Two motors per machine need a small housing where their leads and the switch leads meet one round socket; 20 a year.

It mounts on a flat face with two tapped M2.5 holes, 18 mm apart, one above the other. From the lower hole, measure up, out from the face, and sideways away from the motor.
- Socket: pointing straight out, 9 up, 9.5 sideways; its M10 × 1 tail is 8 mm long.
- Motor leads: from the motor's side, 9 up and 18 out, through a rubber grommet 5.5 mm across and 7 long.
- Switch lead, on one of the two: through the mounting face, 2 up and 6.5 sideways, in a 5.5 mm grommet. It is 12 mm long: 8 mm sit in the end plate behind the face, 4 mm reach into the box. On the other, the switch lead comes in through the motor leads' grommet.

The motor's flange begins 4.5 mm from the hole line. A fitter must be able to reach the solder joints, and a plug gets pulled by hand.

Twenty a year does not pay for a mould, so the box is milled from 6061 bar: 29 × 24 × 26 mm, with one pocket from the side away from the motor. A flat sheet lid closes it, and with the lid off every joint is open to the iron.

The walls follow what they hold. The outer end is 8 mm thick, the length of the socket's thread, and also takes the lid's two M2.5 screws. The wall on the motor's side is 7 mm, the length of the grommet. The two mounting screws run through it for the full 29 mm, so they never cross the pocket. It ends 3.5 mm from the hole line, 1 mm clear of the flange. The remaining walls are 2.5 mm.

The pocket is 18.5 × 21 × 17 mm deep with 3.2 mm corners.

The part in FreeCAD (millimetres):

```python
"""Connector box.

The mounting face is x = 0 and the box runs out from it toward -x; the motor lies toward +y, and z is up.
The lower mounting hole, from which the brief measures, is at y = -3.5, z = 4.
"""

import FreeCAD as App
import Part
from FreeCAD import Vector

SCREW_SIZE, SCREW_PITCH, SCREW_CLEAR = 2.5, 0.45, 2.9
SOCKET_THREAD = 10
LEAD_GROMMET, LONG_GROMMET = (5.5, 4.5, 7), (5.5, 3.5, 12)
THIN_SHEET = 1
BOX = (29, 24, 26)
BOX_SOCKET, BOX_WIRE = (-13, 13), (-10, 6)
BOX_SCREWS = [(-3.5, 4), (-3.5, 22)]
LID_SCREWS = [(-25, 4), (-25, 22)]
LID_SCREW_LENGTH = 5
END_PLATE = 8
BOX_LEADS = Vector(-18, 0, BOX_SOCKET[1])


def drill(places, direction, d, depth):
    return [Part.makeCylinder(d / 2, depth, place, direction) for place in places]


def thread(places, direction, size, pitch, depth):
    """A blind tapped hole, drilled three pitches deeper."""
    return (drill(places, direction, size, depth)
            + drill(places, direction, size - pitch, depth + 3 * pitch))


def make_connector_box():
    box = Part.makeBox(*BOX, Vector(-BOX[0], -BOX[1], 0))

    pocket = Part.makeBox(BOX[0] - 8 - 2.5, BOX[1] - 7, BOX[2] - 2 * 2.5,
                          Vector(8 - BOX[0], -BOX[1], 2.5))
    corners = [e for e in pocket.Edges if e.BoundBox.YLength > 1]
    pocket = pocket.makeFillet(3.2, corners)

    inward_x, outward_x = Vector(1, 0, 0), Vector(-1, 0, 0)
    inward_y, outward_y = Vector(0, 1, 0), Vector(0, -1, 0)

    cuts = [pocket]
    cuts += drill([Vector(-BOX[0], *BOX_SOCKET)], inward_x, SOCKET_THREAD, 8)
    cuts += drill([BOX_LEADS], outward_y, LEAD_GROMMET[0], LEAD_GROMMET[2])  # motor leads
    cuts += drill([Vector(0, *BOX_WIRE)], outward_x, LONG_GROMMET[0], LONG_GROMMET[2] - END_PLATE)  # switch leads
    cuts += drill([Vector(-BOX[0], y, z) for y, z in BOX_SCREWS], inward_x, SCREW_CLEAR, BOX[0])
    cuts += thread([Vector(x, -BOX[1], z) for x, z in LID_SCREWS], inward_y, SCREW_SIZE, SCREW_PITCH,
                   LID_SCREW_LENGTH - THIN_SHEET + 2 * SCREW_PITCH)

    for tool in cuts:
        box = box.cut(tool)
    return box.removeSplitter()


result = make_connector_box()
Part.show(result)
```
